- Safety pin through a hollow silicone damper that carries a drone's payload. If the damper stretches by 3 mm or tears, the pin takes over.
- Datum: the damper's lower end face, along its axis. The damper is 24.6 mm long, with a 5 mm bore over the last 6.4 mm at each end.
- It sits in two metal eyes with 9 mm holes.
- The pin enters from below. A bought push-on retainer for a 3 mm shaft, 12 mm across, goes on above the damper.
- The fitter draws the pin up by hand and needs at least 18 mm to hold above the retainer.
- Worst load: 0.93 kg of payload, about 0.3 kg for the release that it hangs from and 0.05 kg for the release's carrier. That is 1.28 kg at 3 g on this pin alone, 38 N.
- The pin mustn't stiffen the damper in normal flight.
- Outdoors. 15,000 a year.

The pin has to hang idle until it is needed. I mould it in acetal, which is tough and slides well in silicone.

A head 14 mm across and 1.5 mm thick can't pass the 9 mm eye. Above it, the shank is 5.4 mm thick for 3 mm and grips the damper's 5 mm bore, so the pin doesn't rattle or fall out. It then slims to about 4 mm and passes the upper bore with clearance, leaving the damper free to move.

At 27.6 mm the shank steps down to 3.04 mm. The retainer seats on this step, 3 mm above the damper, and that distance is the free stroke. The thin part carries 38 N on 7.3 mm², or 5.2 MPa. The retainer's grip on the plastic is to be tested.

The tail runs on for 22 mm above the step and tapers to about 2.5 mm, so it threads easily through damper and retainer.

CAD program (build123d, mm):

```python
"""Tailed pin."""

import math
from build123d import *

HERE = Location()
BALL_HALF = 7.5
EYE_T = 3
DAMPER_STROKE = 3
RETAINER = (12, 3, 1)
PIN_TAIL = 16  # one damper's pin keeps the tail that pulls it through


def outline(corners, inset=0.0, z=0.0):
    """A face from corners (x, y) or (x, y, radius), with every side moved in by inset."""
    points = [Vector(c[0], c[1], z) for c in corners]
    sense = math.copysign(1, sum(a.cross(b).Z for a, b in zip(points, points[1:] + points[:1])))
    bends = []
    for k, point in enumerate(points):
        come, go = (point - points[k - 1]).normalized(), (points[(k + 1) % len(points)] - point).normalized()
        point += Vector(0, 0, sense).cross(come + go) * (inset / (1 + come.dot(go)))
        turn = sense * math.atan2(come.cross(go).Z, come.dot(go))
        radius = max(corners[k][2] - inset * math.copysign(1, turn), 0.4) if len(corners[k]) > 2 else 0
        reach = radius * math.tan(abs(turn) / 2)
        bends.append((point - come * reach, come, point + go * reach))
    edges = []
    for (start, come, end), (following, _, _) in zip(bends, bends[1:] + bends[:1]):
        if (end - start).length > 1e-6:
            edges.append(Edge.make_tangent_arc(start, come, end))
        if (following - end).length > 1e-6:
            edges.append(Edge.make_line(end, following))
    return Face(Wire(edges))


def feature(solids, at, mode):
    """Adds or cuts solids at each place in the part being built, and hands them back."""
    placed = [solid.moved(place) for place in (at if isinstance(at, list) else [at]) for solid in solids]
    if mode != Mode.PRIVATE:
        add(placed, mode=mode)
    return placed


def spun(profile, at=HERE, mode=Mode.ADD, arc=360):
    """A profile of corners (r, z) revolved about z."""
    return feature([Solid.revolve(Rot(0, 0, -arc / 2 * (arc < 360)) * Rot(90, 0, 0) * outline(profile), arc, Axis.Z)], at, mode)


def revolved(profile):
    with BuildPart() as part:
        spun(profile)
    return part.part


DAMPER_END = BALL_HALF + EYE_T + 1.8
RETAINER_Z = 2 * DAMPER_END + DAMPER_STROKE
tail = PIN_TAIL

tip, end = RETAINER[1] / 2, RETAINER_Z + 6 + tail

result = revolved([(0, -1.5), (6.9, -1.5, 0.6), (7, 0), (2.7, 0), (2.7, 3), (2.2, 5), (1.95, RETAINER_Z), (tip + 0.02, RETAINER_Z), (tip + 0.02, RETAINER_Z + 2),
                 (tip - 0.1 - tail / 100, end, 0.8), (0, end)])
```
